The wheels of a small greenhouse robot are sprung by a coil round an oil damper. This part is the coil's lower seat, and it sets the ride height.

Requirements:
- It sits on the damper's body, which has an M28 × 1.5 thread from 37 to 60 mm above the lower eye. The normal seat height is 47 mm.
- The spring stands on it: 42 mm outside, 6 mm wire.
- It carries 620 N at rest and about 1,420 N with the damper fully pushed in.
- A depot mechanic must be able to turn it with the spring in place, and can only reach it from below or from the side.
- The tyre's side is 26 mm from the damper's axis, and the chassis wall on the other side is 81 mm from it.
- Water, grit and crop chemicals.
- Four to a robot, 400 a year.

The damper's thread settles the principle: a ring nut that screws along the body. I turn it from 6061-T6 bar, bored and threaded M28 × 1.5.

At 44 mm outside it supports the whole 42 mm spring with a 1 mm margin, and stays 4 mm clear of the tyre. It is 8 mm thick, which leaves 7 mm of thread between the broken edges, or nearly five turns. At full bump, 1,420 N over a thread cylinder of π × 28 × 7 = 616 mm² is about 2.3 MPa, so the thread isn't what limits it.

For turning I drill twelve 3 mm holes right through, one every 30° on a 37 mm circle. The spring covers their upper ends, but a pin spanner gets in from below. They leave 3 mm to the thread, 2 mm to the rim and 6.6 mm between neighbours. Two holes wouldn't be enough: between the tyre and the chassis a 150 mm spanner swings 43° at most (asin 26/150 + asin 81/150), and two holes give it a new hold only every 180°. With twelve, each swing reaches the next hold with 13° to spare. Edges are broken by 0.5 mm, and the ring is powder coated against the wet, with the thread and the pin holes masked.

The part in CadQuery (millimetres):

```python
"""Spring collar. Screws up the damper's body, M28 x 1.5, and sets the ride height.

z = 0 is its underside, 39 above the damper's lower eye at the normal seat height.
"""

import cadquery as cq

DAMPER_D = 28
SPRING_D = 42
COLLAR_T = 8

result = (
    cq.Workplane("XY")
    .circle((SPRING_D + 2) / 2)
    .circle(DAMPER_D / 2)
    .extrude(COLLAR_T)
    .edges("%CIRCLE")
    .chamfer(0.5)
    .faces(">Z")
    .workplane(origin=(0, 0, 0))
    .polarArray((DAMPER_D + 9) / 2, 0, 360, 12)
    .hole(3)  # for a pin spanner, which has room to swing 43 degrees and finds a new hold every 30
)
```
